Design the side wall of a robot's horizontal box arm; two face each other, 290 apart inside. Datum: the root plate's front face and its lower edge.

- Root plate: 615 high. Thin caps, 5 thick, close the top there, flush with its upper edge.
- Hub: a 370 cylinder with a vertical axis 1022 out, from 225 to 485 high.
- Two horizontal webs, at 238 to 248 and 420 to 430, join both walls.

The pair carries 6.6 kN m of vertical bending at the root and 3.4 at the hub. From 370 outward a forearm sweeps beneath, up to 175 high, and up to 215 within 180 of the hub's axis. The arm is lifted by crane with hooks in its walls. Light weight matters, as the arm is slewed. We make four a year.

The bending moment halves from root to hub, so the wall tapers with it: 602 deep at the root, 260 at the hub. I cut it by laser from 15 mm 6061-T6 and weld it to root, webs and hub.

At the hub the pair has 2 x 15 x 260² / 6 = 338 000 mm³, so 3.4 kN m gives 10 MPa. That is low even for aluminium softened by welding; the depth is there for stiffness.

The lower edge climbs from 8 to 225 between 120 and 370 out, which clears the forearm's sweep. The upper edge stops 5 under the root plate's top, where the cap lies on it. The wall ends 907.5 out, where its inner face meets the round hub.

A 50 mm hole, 370 out and 475 high, takes the crane's hook, with 69 mm of plate above it. The outline is broken by 0.4.

The model, in FreeCAD:

```python
"""Arm side. x points outward and z up; the brief's datum, the root plate's front face and lower edge, lies at x = 380 and z = 70. y = 0 is the middle of the wall's thickness."""

import math
import FreeCAD as App
import Part
from FreeCAD import Vector

LEFT = Vector(0, 1, 0)
EDGE_BREAK = 0.4  # on large plates: the outline; small plates are tumbled

UPPER_ARM = 1402
ROOT_X, ROOT_Z = (345, 380), (70, 685)
ARM_HALF = 160
ARM_PLATE = 15
KNEE_X = (500, 750)
ARM_CAP = 5
SLING_HOLE = Vector(750, 0, 545)
HUB_D = 370
HUB_Z = (295, 555)


def break_edges(plate):
    """Breaks the cut edges of a flat piece on both faces."""
    edges = [e for e in plate.Edges if abs(abs(e.CenterOfMass.y) - ARM_PLATE / 2) < 1e-4]
    return plate.makeChamfer(EDGE_BREAK, edges)


ARM_INSIDE = ARM_HALF - ARM_PLATE
ARM_TIP = UPPER_ARM - math.sqrt((HUB_D / 2) ** 2 - ARM_INSIDE ** 2) + EDGE_BREAK


def make_arm_side():
    low, high = ROOT_Z[0] + 8, ROOT_Z[1] - ARM_CAP
    points = [(ROOT_X[1], low), (KNEE_X[0], low), (KNEE_X[1], HUB_Z[0]), (ARM_TIP, HUB_Z[0]), (ARM_TIP, HUB_Z[1]), (ARM_TIP - 40, HUB_Z[1]),
              (KNEE_X[0] + 10, high), (ROOT_X[1], high)]
    outline = Part.makePolygon([Vector(x, -ARM_PLATE / 2, z) for x, z in points + points[:1]])
    side = Part.Face(outline).extrude(LEFT * ARM_PLATE)
    side = break_edges(side)
    bore = Part.makeCylinder(50 / 2, 2 * ARM_PLATE, SLING_HOLE - LEFT * ARM_PLATE, LEFT)  # for the crane's hook
    return side.cut(bore)


result = make_arm_side()
Part.show(result)
```
